Design a handle by which one person carries a 28 kg tile cutter on its side, like a long suitcase. Gloves are usual, and so are wet hands and knocks.

It goes on the flat left side of the steel base, which is 40 mm high. Two M5 threads wait there, 138 mm apart and 16 mm above the floor, for button-head screws with 9.5 mm heads. In use the cutter lies flat, so the handle must stay off the floor and below the tile, which slides past 50 mm up. Folded support arms leave it about 290 mm of length, centred between the threads. The pull is 280 N, straight away from the base. We build 2,000 cutters a year.

A rigid bow moulded in PA6-GF30 suits a wet site and needs no assembly beyond its two screws. It stands 39 mm out from the base and leaves a hand opening 27 mm deep, 76 mm wide at the bar and 94 mm at the base. That is tight for four gloved fingers and has to be tried. It is 18 mm high, so on its screws it sits from 7 to 25 mm above the floor.

The bar is 12 mm thick and cored from below to 3 mm walls, which keeps the moulding even and lets it leave the mould in one direction. As a simple beam of 102 mm under 280 N, it sees about 20 MPa.

Each foot is 4.5 mm thick. Half the load acts about 10 mm from the screw and gives 140 × 10/61 ≈ 23 MPa at the foot's root, low for this material. The screw holes are drilled 5.5 mm.

The model, in CadQuery:

```python
"""Carry handle. Its back lies on the base's side at y = 0; z = 0 is its underside, 7 mm above the floor."""

import cadquery as cq

CLEARANCE = {3: 3.4, 3.5: 3.8, 4: 4.5, 5: 5.5, 6: 6.4, 8: 8.4, 10: 10.5}  # holes for screws
DRAFT = 1.5
HANDLE_H = 18
HANDLE_REACH = 39
HANDLE_PITCH, HANDLE_FOOT = 138, 4.5
HANDLE_HOLES = [(side * HANDLE_PITCH / 2, 0) for side in (-1, 1)]


def outline(points, radius):
    """A polygon with rounded corners."""
    return cq.Sketch().polygon(points + points[:1]).vertices().fillet(radius)


def both_sides(points):
    """The right half of an outline, followed by its mirror image."""
    return points + [(-x, y) for x, y in reversed(points)]


def drafted(sketch, depth, edge, angle=DRAFT):
    """Extrudes the sketch with draft and rounds the far edge."""
    return (
        cq.Workplane("XY")
        .placeSketch(sketch)
        .extrude(depth, taper=angle)
        .faces(">Z")
        .edges()
        .fillet(edge)
    )


def carry_handle_moulding():
    body = outline(both_sides([(38, 27), (45, 20), (47, 0), (78, 0), (78, HANDLE_FOOT), (59, HANDLE_FOOT), (57, 25), (43, HANDLE_REACH)]), 2)
    # cored from below
    core = outline(both_sides([(39, 30), (48, 21), (50, 3), (56, 3), (54, 24), (42, HANDLE_REACH - 3)]), 2)
    return drafted(body, HANDLE_H, 1.2, 0.6).cut(drafted(core, HANDLE_H - 3, 1))


result = (
    carry_handle_moulding()
    .copyWorkplane(cq.Workplane("XZ", origin=(0, 0, HANDLE_H / 2)))
    .pushPoints(HANDLE_HOLES)
    .hole(CLEARANCE[5])
)
```
